A noodle basket hangs on two rods beside its rim, and one piece has to join rods and rim. Datum: the centre of the rim, z down into the basket, x toward the rods.

The rim is a hoop of 7 mm stainless rod at 68 mm radius, centred on z = 0. Below it the mesh is 67.25 mm in radius. The rods are hard-drawn stainless, 4.5 mm thick, at y = ±9 mm. They come from above, cross z = 0 at x = 92 mm, lean 8° toward the basket on their way down and end at z = 26.5 mm. Heat softens them, so keep it away from the stretch above the rim, where they bend.

The worst load is 75 N up or down on the rim's far side, 71.5 mm beyond the centre. It is dipped in boiling water all day and must be food safe. We build 600 a year.

Boiling water and welding to a stainless rim point to 304 sheet. The lug is laser cut and bent once.

A flat 50 mm wide lies under the rim and is welded along it. Its inner edge is an arc of 67.5 mm radius, which clears the mesh. Beyond the rods the sheet bends down, with a 4 mm inside radius, into a 22 mm flange parallel to them. The rods pass through two 4.6 mm holes and lie along the flange to their tips. Only the tips are welded, so the rods stay hard above the rim.

The holes fall in the bend, so they are drilled after bending, in a jig. There the sheet is weakest: 75 × 163 = 12.2 N·m on 40.8 mm of width, 4 mm thick, gives 112 MPa. Cold 304 yields at 205 MPa, but in boiling water the yield falls to about 170 MPa, which leaves a third in hand. A 3 mm sheet would see 200 MPa: just enough cold, but 18% over the yield in boiling water, so it could stay bent. The flange's corners are cut off by 11 mm.

CAD program (build123d, mm):

```python
"""Basket lug. Welded along 50 mm under the rim. The handle's legs, the two rods, pass its holes and are welded only at their tips, so that they stay hard where they bend most.
Cold, lug and rim bear 75 N on the far side of the full basket, and the legs 125 N. The lug's 4 mm sheet bears its 75 N in boiling water too."""

from math import cos, hypot, radians, sin
from types import SimpleNamespace as Sizes
from typing import NamedTuple
from build123d import *

FLANGE_REACH = 113
BOND = 0.02
SMALL = Sizes(
    name="Small", gear=17, face=56, rim_r=43.5, bright=3, band_r=43.7, belly_r=45, belly_z=-8, crown=900, wall=3.5,
    screw=3, count=6, port_bolt_r=38.3, port_r=34, port_t=9, port_screw=10, ring_screw=25, motor_screw=12, web_screw=10, dowel=(3, 8), gear_dowel=28, motor_dowel=16,
    roller=(12, 70, 12), race_r=21, hub_bolt_r=16.5, hub_screw=(4, 10), ring_bolt_r=31, pilot_r=25, spacer=15.5, spline=5,
    cup_r=21, boss_r=13.6, boss=2.5, cup_bolt_r=9.75, cup_screw=(4, 8),
    plate=4.5, foot=8, web=4, foot_bolt_r=31, carrier_r=27.5, deck_r=27.5, stator_r=26, gap_r=19.5, stack=18, winding=4, rotor_r=17, overhang=1.5, back_thread=5.2,
    bearing=(20, 27, 4), steady=(12, 18, 4), seal=(25, 32, 4), tube_seal=(12, 16, 3),
    clutch_r=13.5, clutch_newtons=64, pin_r=22.5, code_r=14.5, board_r=33.5, pillar_r=37, pillar=55, pillar_angles=(60, 180, 300),
    tube_r=43, waist_r=34.5, spigot_r=38, spigot_bore_r=31.5, spigot=20, tube_lip=1.5, tube_screws=8, tube_pin_angles=(0, 180), link_wall=4,
    rated=39, peak=54, speed=225, watts=150, bus_amps=7, motor_amps=3.9, motor_wire="AWG22", bus_wire="AWG24",
    socket_pegs=((-2.5, -22), (2.5, -22)), lead_angle=252, mark_angle=90, bow_angle=40, code_lead=45, splices={"J1": (25.4, 13.5)},
)
TOOL_FACE = FLANGE_REACH - SMALL.face
MASTER_T = 24
TOOL_PLATE_T = 12
BLOCK_T = 19
BLOCK_Z = TOOL_FACE + MASTER_T + TOOL_PLATE_T
LID_Z = BLOCK_Z + BLOCK_T
HANDLE_D = 4.5
HANDLE_SPAN = 18
LUG_T = 4
LUG_W = 50
LUG_BEND_R = 4
LUG_FLANGE = 22
LUG_CORNER = 11
LUG_HOLE_D = 4.6
LID_GAP = 0.2
GROOVE_DEPTH = HANDLE_D - LID_GAP
RIM_R = 68
RIM_D = 7
BASKET_REACH = 201
BASKET_TILT = 8
ROUND = "round"


def chamfered(corners):
    """A closed outline from corners (r, z) or (r, z, chamfer). A corner (r, z, radius, ROUND) is rounded by turned."""
    points = []
    for k, (r, z, *size) in enumerate(corners):
        if not size:
            points.append((r, z))
            continue
        for r2, z2, *_ in (corners[k - 1], corners[(k + 1) % len(corners)]):
            share = size[0] / hypot(r2 - r, z2 - z)
            points.append((r + (r2 - r) * share, z + (z2 - z) * share))
    return points


def turned(corners):
    """The solid of revolution about z of a half section."""
    with BuildPart() as part:
        with BuildSketch(Plane.XZ) as half:
            Polygon(*chamfered([c[:2] if ROUND in c else c for c in corners]), align=None)
            for r, z, radius, _ in (c for c in corners if ROUND in c):
                fillet(half.vertices().sort_by_distance((r, z))[0], radius)
        revolve(axis=Axis.Z)
    return part.part


class Drilling(NamedTuple):
    """A hole: depth is that of the full diameter; bore is a counterbore (diameter, depth), sink a countersink's diameter."""

    at: Vector
    along: Vector
    d: float
    depth: float
    tap: float = 0
    pitch: float = 0
    tap_depth: float = 0
    bore: tuple = ()
    sink: float = 0
    ream: bool = False

    def on(self, plane):
        return self._replace(at=plane.from_local_coords(self.at), along=plane.from_local_coords(Vector(self.along)) - plane.origin)


def drill(holes):
    """Cuts the holes from the part that is being built."""
    tools = []
    for h in holes:
        r, mouth = h.d / 2, (h.tap or h.d) / 2
        side = [(mouth, 0)]
        if h.bore:
            side = [(h.bore[0] / 2, 0), (h.bore[0] / 2, h.bore[1]), (mouth, h.bore[1])]
        if h.sink:
            side = [(h.sink / 2, 0), (mouth, h.sink / 2 - mouth)]
        if h.tap:
            side += [(mouth, h.tap_depth), (r, h.tap_depth)]
        tools.append(Plane(h.at, z_dir=h.along) * turned([(0, 0), *side, (r, h.depth), (0, h.depth + 0.6 * r)]))
    add(tools, mode=Mode.SUBTRACT)


HANDLE_Z = -LID_Z + GROOVE_DEPTH - HANDLE_D / 2
LEG_WAY, LUG_SEAT_R = Vector(-sin(radians(BASKET_TILT)), 0, cos(radians(BASKET_TILT))), RIM_R - 0.5


def beside_legs(distance, z):
    """The point at the depth z of the basket that lies so far outward of the handle's legs."""
    return Vector((BASKET_REACH + HANDLE_Z + distance) / LEG_WAY.Z, 0, 0) + LEG_WAY * (z / LEG_WAY.Z)


def lug_corners():
    """The outer and the inner corner of the lug's bend."""
    face = LUG_HOLE_D / 2 + BOND
    return beside_legs(face + LUG_T, RIM_D / 2), beside_legs(face, RIM_D / 2 + LUG_T)


def lug_holes():
    return [Drilling(beside_legs(0, RIM_D / 2 - 0.5) + Vector(0, y, 0), LEG_WAY, LUG_HOLE_D, LUG_T + 2 * LUG_BEND_R) for y in (HANDLE_SPAN / 2, -HANDLE_SPAN / 2)]


outer, inner = lug_corners()
tip, across = inner + LEG_WAY * LUG_FLANGE, Vector(0, LUG_T, 0).cross(LEG_WAY)
with BuildPart() as part:
    with BuildSketch(Plane.XZ) as side:
        Polygon((RIM_R / 2, outer.Z), *((p.X, p.Z) for p in (outer, tip + across, tip, inner)), (RIM_R / 2, inner.Z), align=None)
        for corner, radius in ((inner, LUG_BEND_R), (outer, LUG_BEND_R + LUG_T)):
            fillet(side.vertices().sort_by_distance((corner.X, corner.Z))[0], radius)
    extrude(amount=LUG_W / 2, both=True)
    chamfer(part.edges().filter_by(Axis(tip, across)), LUG_CORNER)
    Hole(LUG_SEAT_R)
    drill(lug_holes())

result = part.part
```
